The first gear of a micro servo sits on the motor's shaft. Datum: the motor's front face, Z along the shaft (mm).
- Shaft: 0.6 diameter, ending at Z 3, with eight ridges 0.66 across from Z 1 to 2.2. The gear must hold on it without glue.
- It drives a nylon wheel: 19 teeth, module 0.15, 20 degrees, profile shift -0.3, axis 2.175 away, Z 2.3 to 2.9. The reduction is 1.9:1.
- The motor's nose is 1.6 across and 0.4 high.
- Motor and gear are pushed together through a 2.5 hole that surrounds the shaft up to Z 0.7. Other gears turn above Z 4.1.
- Torque is 0.5 mN m at stall; speed is about 41,000 rpm at most.
- Yearly need: 200,000.

At 1.9:1 against 19 teeth this gear has 10. So few teeth would be undercut, and a profile shift of +0.3 thickens their roots while keeping the given centre distance.

The tooth load is only 0.5 / 0.75 = 0.67 N, about 25 MPa on the wheel's 0.6 mm width. Moulded acetal carries that, and runs well against nylon.

The grip is the harder problem. Under the teeth the wall is only about 0.3 mm, and the shaft's ridges would stretch it. I put a hub of 2.2 mm diameter below the teeth, where most of the ridges bite into thick material. It passes the 2.5 mm hole and ends 0.25 mm under the wheel, which would otherwise strike it. The bore is 0.59 mm, a light press on the plain shaft, with a small lead-in.

The teeth are 1.1 mm long and overlap the wheel by 0.25 mm at each end, so the press depth isn't critical.

CAD program (build123d, mm):

```python
"""Motor pinion. Z 0 is the underside of its hub, which sits 0.85 mm above the motor's front face."""

import math
from build123d import *

UP = (Align.CENTER, Align.CENTER, Align.MIN)
SIDES = (1, -1)
BORE_BREAK = 0.08  # lead-in of the bores under 2 mm
STAGES = [
    (0.15, 10, 19, 0.3, -0.3, 0.012, 0.012),
    (0.15, 11, 43, 0.3, -0.3, 0.012, 0.012),
    (0.2, 9, 31, 0.33, -0.07, 0.012, 0.012),
    (0.2, 9, 31, 0.35, -0.09, 0.004, 0.024),
    (0.25, 8, 24, 0.4, -0.19, 0.004, 0.02),
]
PRESSURE_ANGLE = 20
PINION_WIDE = 1.1
PINION_BORE = 0.59
PINION_HUB_D = 2.2
PINION_HUB_H = 1.2


def involute(module, count, shift, backlash):
    """The outline of a spur gear with rounded roots, a tooth on +X."""
    angle = math.radians(PRESSURE_ANGLE)
    base = module * count / 2 * math.cos(angle)
    root, foot, tip = (module * (count / 2 + shift + height) for height in (-1.25, -1, 1))
    start = max(base, foot)
    half_tooth = (math.pi / 2 + 2 * shift * math.tan(angle) - backlash / module) / count + math.tan(angle) - angle

    def flank(radius, tooth, side):
        roll = math.acos(min(base / radius, 1))
        turn = 2 * math.pi * tooth / count + side * (half_tooth - math.tan(roll) + roll)
        return radius * math.cos(turn), radius * math.sin(turn)

    with BuildSketch() as gear:
        with BuildLine():
            for tooth in range(count):
                for side in SIDES:
                    ThreePointArc(*(flank(r, tooth, side) for r in (start, (start + tip) / 2, tip)))
                    if foot < base:
                        Line(flank(foot, tooth, side), flank(base, tooth, side))
                Line(flank(tip, tooth, -1), flank(tip, tooth, 1))
                ThreePointArc(flank(foot, tooth, 1), Vector(root, 0).rotate(Axis.Z, (tooth + 0.5) * 360 / count), flank(foot, tooth + 1, -1))
        make_face()
    return gear.sketch


def pinion(stage):
    module, count, _, shift, _, backlash, _ = STAGES[stage]
    return involute(module, count, shift, backlash)


with BuildPart() as gear:
    Cylinder(PINION_HUB_D / 2, PINION_HUB_H, align=UP)
    extrude(Plane.XY.offset(PINION_HUB_H) * pinion(0), PINION_WIDE)
    with Locations(Rot(X=180)):
        CounterSinkHole(PINION_BORE / 2, PINION_BORE / 2 + BORE_BREAK, counter_sink_angle=60)

result = gear.part
```
